If the limit switches of a robot's elbow fail, something solid has to catch the forearm. Design that fixed stop.
- Fingers on the forearm swing round the elbow axis and strike at a radius of 124, from either side, through 10 mm polyurethane pads glued to the stop.
- Along the axis, from the head plate's face: the stop is welded to this face at 0, and a 4 mm plate that it may pass through lies from 77 to 81.
- The pads are 20 wide and 30 long, centred at 101. The moving forearm begins at 113.
- A turning drum of radius 106 runs beside it.
- The drive's peak is 1,400 N m.
- Two a year; painted with the link.

At a radius of 124 mm, 1,400 N m becomes 11.3 kN, pushing sideways near the free end. A post standing on the head plate alone would bend over 101 mm: 11,300 × 101 / 4,500 = 254 MPa. Passing it through the second plate and welding it there too cuts the overhang to 20 mm and the stress to about 50 MPa.

So it is a plain 30 × 30 mm square bar in S355, sawn to 111 mm. Flat sides at right angles give both pads a full seat. The bar's inner face lies at radius 109, 3 mm clear of the drum, and its end stops 2 mm short of the forearm.

There is nothing to machine. The pads and the finger shapes set the exact stopping angles, so a sawn length and a careful weld are good enough.

The model, in FreeCAD:

```python
"""Elbow stop. Stands on the head plate and passes through the spine plate."""

import FreeCAD as App
import Part
from FreeCAD import Vector

SKIM = 1  # milled off the head plate where the reducer sits
ELBOW_GEAR_LENGTH = 82  # cycloidal, size 80
SPINE_FROM = 550
SPINE_T = 4
HEAD_T = 15
HEAD_Y = SPINE_FROM + SPINE_T + HEAD_T - SKIM  # the reducer's seat
ELBOW_STOP_LENGTH = 30
ELBOW_STOP_WIDTH = 30
STOP_PLATE_T = 20
DRUM_WEB = 12
DRUM_TO = HEAD_Y + ELBOW_GEAR_LENGTH + DRUM_WEB
FORE_Y = DRUM_TO + STOP_PLATE_T
STOP_POST_Y = (HEAD_Y + SKIM, FORE_Y - 2)

post = Part.makeBox(
    ELBOW_STOP_LENGTH,
    ELBOW_STOP_WIDTH,
    STOP_POST_Y[1] - STOP_POST_Y[0],
    Vector(-ELBOW_STOP_LENGTH / 2, -ELBOW_STOP_WIDTH / 2, 0),
)

result = post
Part.show(result)
```
